This piece joins a switch's fixed contact to the fuse clip in front of it, one for each phase at 400 A.

Take the middle of the clip's seat as datum: x to the right, y up, depth backward.
- Clip: two jaws whose feet cover 44 mm in x and 54 mm in y, held by four M5 screws at x = ±8, y = ±18.5. The space behind, up to the housing, has room for nuts.
- Fixed contact: a horizontal copper plate, 5 mm thick, at y = 0. Its front edge is level with the seat from x = 9 to 25, then slopes back at 45° to x = 44. The joint is permanent.
- Switch housing: front face at depth 30 at y = 0, falling back at 1° above and below. From x = 32 a lug of the housing stands further forward.

The fitter presses fuses in with about 100 N. It runs warm for decades. 1,200 a year.

I make it an angle of 5 mm ETP copper: a 61 × 60 mm seat for the clip and a leg that runs back to the housing. It is laser cut, bent, tapped, brazed and silver plated.

The contact plate enters a slot 5.15 mm wide, which starts at x = 9 and continues through the bend and down the leg. Silver brazing along both sides, in seat and leg, gives about 440 mm² of joint, or 0.9 A/mm². A joint on the seat alone would have less than half of that. Bending swells the slot's edges by some tenths of a millimetre, so they are filed back to width before brazing.

The leg's outer face is at x = 31, 1 mm short of the housing's lug, and its end meets the housing's face at depth 30, close beside the slot. When a fuse is pressed in, the housing takes the push and not the braze alone.

The four M5 holes are tapped in the copper, which saves four nuts on each piece. Nuts would fit too, in the 25 mm between seat and housing. The seat's free corners are rounded to 3 mm.

CAD program (OpenSCAD, mm):

```openscad
// Line terminal.

$fn = 96;

COPPER = 5;
LINE_X = 333;
TERMINAL_Y = 115;
TERMINAL_W = 60;
JAW_SCREW_X = 8;
JAW_SCREW_Z = 18.5;
JAW_SCREWS = [for (i = [-1, 1], j = [-1, 1]) [i * JAW_SCREW_X, j * JAW_SCREW_Z]];
LINE_LEG = 31;
POLE_X = 322;
POLE_Y = 205;
POLE_HALF = 60;
CONTACT_X = [20, 55];
CORNER_R = 3;
eps = 0.01;


// Rectangle between two opposite corners, its upper right corner rounded.
module rounded(low, high, r) {
    hull() {
        polygon([low, [high.x, low.y], [low.x, high.y]]);
        translate(high - [r, r]) circle(r);
    }
}


// Section of a sheet bent down at its right end; the inner radius is t.
module bent(t, start, leg, drop) {
    difference() {
        rounded([start, -drop], [leg, 0], 2 * t);
        rounded([start - eps, -drop - eps], [leg - t, -t], t);
    }
}


module block(xs, ys, zs) {
    translate([xs[0], ys[0], zs[0]])
        cube([xs[1] - xs[0], ys[1] - ys[0], zs[1] - zs[0]]);
}


module holes(d, points, depth) {
    for (p = points)
        translate([p.x, p.y, -depth - eps]) cylinder(d = d, h = depth + 2 * eps);
}


// Waste outside a rounded corner at the origin.
module corner_waste(r, depth) {
    translate([0, 0, -depth - eps])
        linear_extrude(depth + 2 * eps)
            difference() {
                translate([-eps, -eps]) square(r + eps);
                translate([r, r]) circle(r);
            }
}


function about(size, middle = 0) = [middle - size / 2, middle + size / 2];


// A copper angle under a fuse clip; the middle of the clip's seat is the origin.
// z runs forward, so depth is -z.
module terminal(start, leg, drop) {
    difference() {
        rotate([90, 0, 0])
            linear_extrude(TERMINAL_W, center = true)
                bent(COPPER, start, leg, drop);
        for (side = [0, 1])
            mirror([0, side, 0])
                translate([start, -TERMINAL_W / 2, 0])
                    corner_waste(CORNER_R, COPPER);
        holes(5, JAW_SCREWS, COPPER);
    }
}


difference() {
    terminal(-30, LINE_LEG, POLE_Y - POLE_HALF - TERMINAL_Y);
    block([POLE_X + CONTACT_X[0] - LINE_X, LINE_LEG + eps], about(COPPER + 0.15), [-50, eps]);  // the contact is brazed in
}
```
